- What it does: holds the operator's display, three push buttons and the main switch at the tail of a field robot.
- Datum: the middle of the front face's lower edge.
- Mounting: two upright plates with inner faces 102 mm apart. Each has clearance for M5 screws at 42 mm behind the face and 14 up, and at 62 behind and 68 up. Screws go in from outside; once fitted, nobody can reach behind.
- Display: visible window 64 × 20, body 84 × 34, two M3 threads 76 apart.
- Buttons: 12 mm thread, 16 mm bezel, nuts 14 across flats.
- Switch: snaps into a 23 mm hole in a panel 0.8 to 2.5 thick; bezel 26.
- A cover's rim passes 102 mm above the datum.
- Thumb pressure, dust, dew. One a year.

A single U of sheet does the job: a face for the controls and two cheeks that fit between the mounting plates. It is 2 mm 5052 aluminium, laser cut with all its holes and bent twice. Two millimetres is stiff under a thumb and within the switch's 2.5 mm limit.

The U is 101.5 mm wide outside, 90 high and 74 deep, which carries the cheeks 12 mm past the rear screws. Nobody can hold a nut behind it, and 2 mm of sheet gives an M5 thread only two and a half turns. So the cheeks have 6.4 mm holes for press-in nuts. A U of the full 102 mm would have no play between the plates, and bends slightly wide would keep it out. So its outside width is 101.5 ± 0.4 mm, which leaves 0.1 to 0.9 mm in all; the screws then draw the cheeks out against the plates.

The display sits above, centred 58 mm up. Below it, at 20 mm, are the switch at x = −29 and the buttons at −4, 15 and 34. A 19 mm pitch leaves 3 mm between bezels. The outermost nut stays about 5 mm clear of the bend.

The model, in FreeCAD:

```python
"""Local panel, drawn as if at the robot's nose; half a turn about z brings it to its place at the tail. As drawn, the brief's datum is at (0, -384, 118), y runs back from the face and z up."""

import FreeCAD as App
import Part
from FreeCAD import Vector

CLEAR = {3: 3.4, 4: 4.5, 5: 5.5, 6: 6.6}
CLINCH_HOLE = {3: 4.2, 4: 5.4, 5: 6.4}
SHEET = 2
SCANNER_W = 102
SCANNER_STUD, SCANNER_PIVOT = (-342, 132), (-322, 186)
RAIL_Z = (118, 156, 208)  # the panel's foot, a height not used here, the panel's top
LCD_Z, LCD_WINDOW, LCD_SCREW_X, BUTTON_Z, BUTTON_X = 176, (32, 10), 38, 138, (-4, 15, 34)
SWITCH_X = -29
LOCAL_PANEL_Y = -384
LOCAL_PANEL_PLAY = 0.5  # between the mounting plates, both sides together; the outside width is held to 0.4 either way


def both(size):
    return (-size, size)


def block(half_width, front, radius):
    """A block from the front to the back of the cheeks, with its upright front edges rounded."""
    back = SCANNER_PIVOT[0] + 12
    height = RAIL_Z[2] - RAIL_Z[0]
    box = Part.makeBox(2 * half_width, back - front, height, Vector(-half_width, front, RAIL_Z[0]))
    edges = [e for e in box.Edges
             if e.BoundBox.ZLength > height / 2 and abs(e.CenterOfMass.y - front) < 0.01]
    return box.makeFillet(radius, edges)


def face_hole(x, z, diameter):
    return Part.makeCylinder(diameter / 2, SHEET, Vector(x, LOCAL_PANEL_Y, z), Vector(0, 1, 0))


SWITCH_HOLE = 23  # hole in the panel

# The inside bend radius is one thickness.
cheek = (SCANNER_W - LOCAL_PANEL_PLAY - SHEET) / 2
outside = block(cheek + SHEET / 2, LOCAL_PANEL_Y, 2 * SHEET)
inside = block(cheek - SHEET / 2, LOCAL_PANEL_Y + SHEET, SHEET)
panel = outside.cut(inside)

window = Part.makeBox(2 * LCD_WINDOW[0], SHEET, 2 * LCD_WINDOW[1],
                      Vector(-LCD_WINDOW[0], LOCAL_PANEL_Y, LCD_Z - LCD_WINDOW[1]))
window = window.makeFillet(1, [e for e in window.Edges if e.BoundBox.YLength > SHEET / 2])

cuts = [Part.makeCylinder(CLINCH_HOLE[5] / 2, 2 * SCANNER_W, Vector(-SCANNER_W, y, z), Vector(1, 0, 0))
        for y, z in (SCANNER_STUD, SCANNER_PIVOT)]
cuts.append(window)
cuts += [face_hole(x, LCD_Z, CLEAR[3]) for x in both(LCD_SCREW_X)]
cuts += [face_hole(x, BUTTON_Z, 12.3) for x in BUTTON_X]
cuts.append(face_hole(SWITCH_X, BUTTON_Z, SWITCH_HOLE))

for tool in cuts:
    panel = panel.cut(tool)

result = panel
Part.show(result)
```
